A cable chain follows a router's gantry along the bed. We need the arm that hangs from the gantry and carries the chain's moving end.

Take the lower of two M5 threads in the gantry's upright side plate as datum. The other is 23 mm above it, and the plate ends 12 mm below it. The chain's end piece rests on a level face 196 mm below the datum; its two M5 holes lie 29.5 and 74.5 mm out from the plate, side by side, and it is 87 mm wide. On the way down, the arm passes a sheet guard, 153 to 155 mm below the datum, through a slot 42 mm long beside the plate that is open from 1 mm behind the plate's face to 4 mm in front of it. It is fitted from below.

Chain and cables pull with up to 40 N downward and 40 N along the bed. Dust, no water. One per machine, 120 a year.

The slot decides the form: the upright must be flat, thin and under 42 mm wide. An L of 3 mm S235 does it, 34 mm wide, with a back 232 mm high and a foot 104 mm long under the whole end piece. The back slips up through the slot from below, with 4 mm to spare at each side.

The weak section is the back at its lower screw hole, bent by the weight: 40 N x 52 mm over 28.5 x 3² / 6 = 43 mm³ gives 49 MPa. The pull along the bed acts on the back's edge, where 40 N x 196 mm over 578 mm³ is only 14 MPa, and twists the back with about 20 MPa of shear. No rib is needed, and a rib would not pass the slot.

The back does bend, though. At the guard, 142 mm below the plate's end, the weight moves it 40 N x 52 mm x (142 mm)² / (2 x 210 000 MPa x 76.5 mm⁴) = 1.3 mm backward, and the twist adds 0.2 mm at one edge. The brief's slot leaves 1 mm there, so in it the arm rubs on the guard at full load. A back of 4 mm sheet would bend less than half as much, but would touch the slot's front edge. The guard's designer is therefore asked to open the slot from 3 mm behind the plate's face instead of 1 mm, which makes it 7 mm wide. At full load 3 - 1.5 = 1.5 mm then stays free behind the arm, which needs no change itself.

It is laser-cut with four 5.5 mm holes, folded once and zinc-plated.

The model, in CadQuery:

```python
"""Chain bracket. Its foot carries the chain's end, and its back rises on x = 0 to the side plate.

z = 0 is the foot's underside, 199 mm below the brief's datum.
"""

import cadquery as cq

LIFT = 25  # the machine's levelling feet; Y_TRAY_Z, Y_CHAIN_Z, BRACKET_Z and BRACKET_SCREWS are heights above the workshop floor
SEAT_BAR = 8
SEAT_RESIN = 2
SEAT_T = SEAT_BAR + SEAT_RESIN
STOUT_SHEET = 2
BLOCK_H = 30
MOUNT_T = 20
MOUNT_OUT = SEAT_T + BLOCK_H + MOUNT_T
Y_CHAIN = (90, 30, 62, 45)
Y_CHAIN_OUT = 112
TRAY_ARM = (180, 40, 8)
Y_TRAY_Z = LIFT + TRAY_ARM[2]
BRACKET_W = 34
BRACKET_T = 3
BRACKET_SCREWS = (355, 378)
CLEAR = {3: 3.4, 4: 4.5, 5: 5.5, 6: 6.6, 8: 9, 10: 11}


def chain_screws(chain):
    """Across a chain's end bracket."""
    return (-chain[0] / 4, chain[0] / 4)


Y_CHAIN_Z = Y_TRAY_Z + STOUT_SHEET + Y_CHAIN[1] / 2
BRACKET_Z = Y_CHAIN_Z + 2 * Y_CHAIN[2] - Y_CHAIN[1] / 2 - BRACKET_T

w, reach = BRACKET_W / 2, Y_CHAIN_OUT - MOUNT_OUT
height = BRACKET_SCREWS[1] + 10 - BRACKET_Z

bracket = (
    cq.Workplane("XZ")
    .polyline([
        (0, 0),
        (2 * reach, 0),
        (2 * reach, BRACKET_T),
        (BRACKET_T, BRACKET_T),
        (BRACKET_T, height),
        (0, height),
    ])
    .close()
    .extrude(w, both=True)
)

# The fold has an inside radius of the sheet's thickness
bracket = (
    bracket.edges("|Y")
    .edges(cq.selectors.NearestToPointSelector((BRACKET_T, 0, BRACKET_T)))
    .fillet(BRACKET_T)
)
bracket = (
    bracket.edges("|Y")
    .edges(cq.selectors.NearestToPointSelector((0, 0, 0)))
    .fillet(2 * BRACKET_T)
)

foot_holes = (
    cq.Workplane("XY")
    .pushPoints([(reach + x, 0) for x in chain_screws(Y_CHAIN)])
    .circle(CLEAR[5] / 2)
    .extrude(BRACKET_T)
)
back_holes = (
    cq.Workplane("YZ")
    .pushPoints([(0, z - BRACKET_Z) for z in BRACKET_SCREWS])
    .circle(CLEAR[5] / 2)
    .extrude(BRACKET_T)
)

result = bracket.cut(foot_holes).cut(back_holes)
```
